Please design the insert that closes the gap at the mouth of a telescoping cane tube, so that the joint stops rattling when a collar is tightened.

It surrounds a powder-coated steel tube of 18.14 mm. Above, it bears on the square-cut end of the outer tube, bore 18.6 mm, outside 22 mm. Around it is the collar: 21 mm clear inside just below the tube's end, then, from 3 mm to 7.1 mm below it, a cone at 15° to the axis that narrows to 18.8 mm. These heights are with the collar tight, and tightening pushes the cone upward.

Tight, the insert must grip the steel tube all round without marking the coat, and pass on a side force of about 185 N. With the collar turned back by 1 mm it must let go by itself, so that the cane can slide. Rain reaches it. We need 100,000 a year.

It has to close, grip and spring open again, year after year, on a painted surface. A split ring of PA6 does that, and it is one simple moulding.

The ring is 6 mm high and 20.5 mm across when clamped, so it fits the collar's 21 mm bore. Its lowest 1.9 mm is a 15° cone that narrows to 19.4 mm and matches the collar, and the thin end still has 0.7 mm of wall. The flat top bears on the tube's end, so the cone can only push the ring inward.

Drawn clamped, the bore is 18 mm. It is moulded 0.25 mm wider, at 18.25, and therefore runs free on the 18.14 mm tube. Closing that 0.11 mm takes only about 0.35 mm from the slit. The slit is 2 mm wide, so it never shuts, and the steel in the mould that forms it stays sturdy. Backing the collar off by 1 mm frees 0.54 mm on diameter, more than the ring needs to reopen.

CAD program (CadQuery, mm):

```python
"""Clamp ring. Drawn clamped: the collar's cone wedges it onto the stem and against the outer tube's end.

The ring's thin lower end lies at z = 0, the outer tube's end at z = 6.
"""

from math import radians, tan
import cadquery as cq

STEM_D = 18
TUBE_Z = 99  # the outer tube's lower end, inside the collar; like COLLAR_Z and RING_Z a height above the ground, with the cane at its shortest
DRAFT = 1
COLLAR_Z = 91
RING_D, RING_TIP_D, RING_H, RING_SLIT, RING_CONE = 20.5, 19.4, 6, 2, 15
RING_Z = TUBE_Z - RING_H


def cone_z(d):
    """Height in the collar at which its inner cone has the diameter d."""
    return RING_Z - COLLAR_Z + (d - RING_TIP_D) / 2 / tan(radians(RING_CONE))


wider = 0

shoulder_d = RING_D - 2 * RING_H * tan(radians(DRAFT / 2))
section = [(STEM_D, 0), (RING_TIP_D, 0), (shoulder_d, cone_z(shoulder_d) - cone_z(RING_TIP_D)), (RING_D, RING_H), (STEM_D, RING_H)]
ring = (
    cq.Workplane("XZ")
    .polyline([((d + wider) / 2, z) for d, z in section])
    .close()
    .revolve(360, (0, 0, 0), (0, 1, 0))
)
slit = (
    cq.Workplane("XY")
    .box(RING_SLIT, STEM_D / 2, RING_H, centered=(True, True, False))
    .translate((0, STEM_D / 2, 0))
)

result = ring.cut(slit)
```
